Each front corner of the drone has a lamp with three LEDs: one ahead, one up and one down, the last two leaning 20 degrees forward. Together they give off 24 W of heat, and the body must stay under 80 °C in moving air of 40 °C.

Datum: the corner screw's axis, midway between two aluminium decks 37 mm apart; x outboard, y aft. M3 screws enter at (0, 0) from both decks and at (0, 12) from below. The deck edge is at x = 5 as far aft as y = 16, and slants outboard behind that. Each LED sits on an octagonal board 21 mm wide, 2.4 mm high with its LED, held by two M2 screws, under a 26 mm square window with four M2 screws on a 21.5 mm square. A wiring boot with a round saddle of radius 10 seats behind the front LED, its axis at y = 10; one M2 screw holds it from behind, in line with one of the front board's screws. Each board's wires leave through an insulating bush 3 mm in diameter, 8.5 mm from the board's middle. A thermistor, by which the driver dims the lamp, sits under an M2 screw on the body's inboard side, at y = -3.5 and midway between the decks. We need 100 a year.

Heat decides this part. I mill it in one piece from 6061, so all three boards share the same metal and no joint lies between a board's seat and the fins.

From the side it is a bow, 26 mm wide, 68 mm high and 35 mm deep, with a flat seat for each LED. The boards lie in recesses 3.5 mm deep, which leaves room under the windows. Behind the front board 6.5 mm of metal remains in front of the boot's saddle.

Between the front seat and each of the others, four slots 4.8 mm wide leave five fins 1.4 mm thick, open to the air.

Two lugs, 21.6 mm long and 11 mm wide, lie against the decks' inner faces and lead heat into them. Their threads on two axes keep the lamp's aim. I estimate 0.53 to 0.7 W/K in all, a rise of 35 to 45 K. In air of 40 °C that is 75 to 85 °C, so the limit may be missed and the light may have to be dimmed; it has to be tested.

The lugs and seats are symmetrical top to bottom, so the body serves both corners when turned over.

The part in CadQuery (millimetres):

```python
"""Lamp body, as it stands in the left corner: x outboard, y aft, z up. The origin is the middle of the front face, 18.5 outboard and 10 ahead of the corner screw's axis, midway between the decks."""

from math import radians, cos, sin, tan
import cadquery as cq

DECK_T, GAP, UNDER = 1.2, 37, 128.5
LOW = UNDER + DECK_T
MID = LOW + GAP / 2
M3 = 3
M2 = 2
CORNER = (142.5, -278)
LAMP_AT, LAMP_W, LAMP_PAD, LAMP_PAD_T, LAMP_TILT, LAMP_BACK = (161, -288, MID), 26, (20, 29.5), 7, 20, 15
LAMP_RECESS = 3.5
LAMP_RECESS_W = 23
LAMP_RECESS_CORNER = 5.5
WINDOW_PITCH = 21.5
LAMP_SLOT, LAMP_SLOT_PITCH, LAMP_SLOT_Z, LAMP_NOTCH = 4.763, 6.15, (16, 17.2, 28), 7.5
LUG_L, LUG_W, LUG_H, LUG_PITCH = 11, 10, 8, 12  # the pitch of the lugs' two screws
LUG_AT = (CORNER[0] - LAMP_AT[0], CORNER[1] - LAMP_AT[1])
LED_SCREW = (7.4, -3)
LED_WIRE = (0, 8.5)
LED_WIRE_D = 3
LUG_HOLES = [LUG_AT, (LUG_AT[0], LUG_AT[1] + LUG_PITCH)]
SCOOP_R = 10
SENSOR_AT, SENSOR_THREAD = (-LAMP_W / 2, 6.5, 0), 4.2
AHEAD = (0, -1, 0)
SIDES = (1, -1)
QUARTERS = [(1, -1), (-1, -1), (1, 1), (-1, 1)]  # the signs of a square's four corners


def four(*points):
    return [(sx * x, sy * y) for x, y in points for sx, sy in QUARTERS]


LED_SCREWS = [LED_SCREW, (-LED_SCREW[0], -LED_SCREW[1])]
WINDOW_SCREWS = four((WINDOW_PITCH / 2, WINDOW_PITCH / 2))
LAMP_FACES = [cq.Plane((0, 0, 0), (1, 0, 0), AHEAD)] + [
    cq.Plane((0, LAMP_PAD[0], s * LAMP_PAD[1]), (s, 0, 0), (0, -sin(radians(LAMP_TILT)), s * cos(radians(LAMP_TILT))))
    for s in SIDES
]


def octagon(width, corner):
    a, b = width / 2, width / 2 - corner
    return [(a, -b), (a, b), (b, a), (-b, a), (-a, b), (-a, -b), (-b, -a), (b, -a)]


def lamp_profile():
    """The body seen from the side: x is the depth behind the front face, y the height."""
    pad = LAMP_FACES[1]
    front, rear, under = [
        pad.toWorldCoords((0, v, w))
        for v, w in ((-LAMP_W / 2, 0), (LAMP_W / 2, 0), (LAMP_W / 2, -LAMP_PAD_T))
    ]
    knee = under.z - (under.y - LAMP_BACK) * tan(radians(LAMP_TILT))
    half = [(0, LAMP_W / 2), (front.y, front.z), (rear.y, rear.z), (under.y, under.z), (LAMP_BACK, knee)]
    return [(y, -z) for y, z in half] + half[::-1]


def lamp_lugs():
    return (
        cq.Workplane("YZ", origin=(-LAMP_W / 2, 0, 0))
        .pushPoints([(LUG_AT[1] + LUG_PITCH / 2, s * (GAP - LUG_H) / 2) for s in SIDES])
        .rect(LUG_W - 0.4 + LUG_PITCH, LUG_H)
        .extrude(-LUG_L)
        .edges("|X")
        .fillet(1.5)
    )


def lamp_recess():
    points = octagon(LAMP_RECESS_W, LAMP_RECESS_CORNER)
    return cq.Sketch().polygon(points + points[:1]).vertices().fillet(2.5).reset()


recess = lamp_recess()
low, through, top = LAMP_SLOT_Z

body = (
    cq.Workplane("YZ")
    .polyline(lamp_profile())
    .close()
    .extrude(LAMP_W / 2, both=True)
    .edges("|X")
    .filter(lambda e: abs(e.Center().y - LAMP_BACK) < 0.01)
    .fillet(5)
)
scoop = cq.Workplane("YZ").moveTo(LAMP_BACK + SCOOP_R / 2, 0).circle(SCOOP_R).extrude(LAMP_W, both=True)
body = body.cut(scoop).union(lamp_lugs())

for end, depth in ((top, LAMP_NOTCH), (through, LAMP_BACK + 3)):  # slots between the fins
    body = body.cut(
        cq.Workplane("XZ")
        .rarray(LAMP_SLOT_PITCH, low + end, 4, 2)
        .slot2D(end - low + LAMP_SLOT, LAMP_SLOT, 90)
        .extrude(-depth)
    )

for face in LAMP_FACES:
    body = body.cut(cq.Workplane(face).placeSketch(recess).extrude(-LAMP_RECESS))
    for points, diameter, depth in ((WINDOW_SCREWS, M2, 4), (LED_SCREWS, M2, 12), ([LED_WIRE], LED_WIRE_D, 16)):
        body = body.cut(cq.Workplane(face).pushPoints(points).circle(diameter / 2).extrude(-depth))

body = body.cut(cq.Workplane("XY").pushPoints(LUG_HOLES).circle(M3 / 2).extrude(GAP / 2, both=True))
body = body.cut(cq.Workplane("YZ", origin=SENSOR_AT).circle(M2 / 2).extrude(SENSOR_THREAD))

result = body
```
